Cables pass up the middle of a robot's slewing joint, and this part keeps the reducer's grease away from them while leaving a clear 50 mm way. From the underside of the base's roof, where four M5 threads lie on an 80 mm circle, it passes a fixed 66 mm bore up to 62 mm, then a sleeve of the same bore that turns at 1,200 rpm up to 128 mm. A 60 × 80 × 8 mm lip seal in the slewing turret runs on it from 146 to 154 mm at up to 33 rpm, and the room above ends at 172 mm. It is pushed in from below after the seal is in place, carries no load but the grease, and is needed 200 times a year.

The lip seal decides the material: it needs a hard, ground surface of at least 45 HRC, so I turn the tube from 42CrMo4 hollow bar, induction-harden it from 140 to 160 mm, where the lip runs, and grind the upper part to 59.96 mm. Without the hardening the bar has only about 30 HRC. With the 50 mm bore that leaves a 5 mm wall.

The lower part is 65.93 mm and fits the fixed bore. An O-ring groove there, 34 mm above the roof's underside, closes the second way for grease. Above it, at 44 mm, the tube steps down to the seal's diameter, which also leaves 3 mm all round inside the fast sleeve. A 96 mm flange, 6 mm thick, takes the four screws from below.

The upper end enters the seal blind, so it has a cone 5.2 mm long and 1.9 mm deep, about 20°, that opens the lip without cutting it. The tube ends at 166 mm, 12 mm past the seal and 6 mm below the roof of its room.

The part in OpenSCAD (millimetres):

```openscad
// Cable tube, upright as fitted; the underside of the base's roof lies at z = 200.

$fn = 192;
eps = 0.01;

M5_CLEAR = 5.5;  // ISO 273

LEAD = 0.5;
PLAY = 0.04;  // off a spigot's diameter
BIG_PLAY = 0.07;  // off a large one, or one with an O-ring
SEAL_LEAD = [1.9, 5.2];
CORD = 2;
GROOVE = 0.8 * CORD;  // depth of an O-ring's groove
RECESS = 2.65;  // width of an O-ring's groove
J1_SEAL_BORE = 60;
PASSAGE = 50;
BASE_CEILING = 200;
J1_BORE = 66;
TUBE_FLANGE = 96;
TUBE_STEP = 244;
TUBE_TOP = 366;
TUBE_BOLT_CIRCLE = 80;
TUBE_BOLT_COUNT = 4;
TUBE_BOLT_GRIP = 6;
TUBE_GROOVE_START = TUBE_STEP - 10;
TUBE_GROOVE_D = J1_BORE - 2 * GROOVE;

module tube_section() {
    bottom = BASE_CEILING - TUBE_BOLT_GRIP;
    flange_r = TUBE_FLANGE / 2;
    spigot_r = (J1_BORE - BIG_PLAY) / 2;
    seal_r = (J1_SEAL_BORE - PLAY) / 2;
    bore_r = PASSAGE / 2;

    polygon([
        // outside
        [flange_r - LEAD, bottom],
        [flange_r, bottom + LEAD],
        [flange_r, BASE_CEILING - LEAD],
        [flange_r - LEAD, BASE_CEILING],
        [spigot_r, BASE_CEILING],
        [spigot_r, TUBE_STEP - LEAD],
        [spigot_r - LEAD, TUBE_STEP],
        [seal_r, TUBE_STEP],
        // a cone in place of the chamfer, to pass through the seal's lip
        [seal_r, TUBE_TOP - SEAL_LEAD[1]],
        [seal_r - SEAL_LEAD[0], TUBE_TOP],
        // bore
        [bore_r + LEAD, TUBE_TOP],
        [bore_r, TUBE_TOP - LEAD],
        [bore_r, bottom + LEAD],
        [bore_r + LEAD, bottom]
    ]);
}

module bolt_holes() {
    for (k = [0 : TUBE_BOLT_COUNT - 1])
        rotate([0, 0, 45 + 360 * k / TUBE_BOLT_COUNT])
            translate([TUBE_BOLT_CIRCLE / 2, 0, BASE_CEILING - TUBE_BOLT_GRIP - eps])
                cylinder(d = M5_CLEAR, h = TUBE_BOLT_GRIP + 2 * eps);
}

difference() {
    rotate_extrude()
        difference() {
            tube_section();
            translate([TUBE_GROOVE_D / 2, TUBE_GROOVE_START])
                square([CORD, RECESS]);
        }
    bolt_holes();
}
```
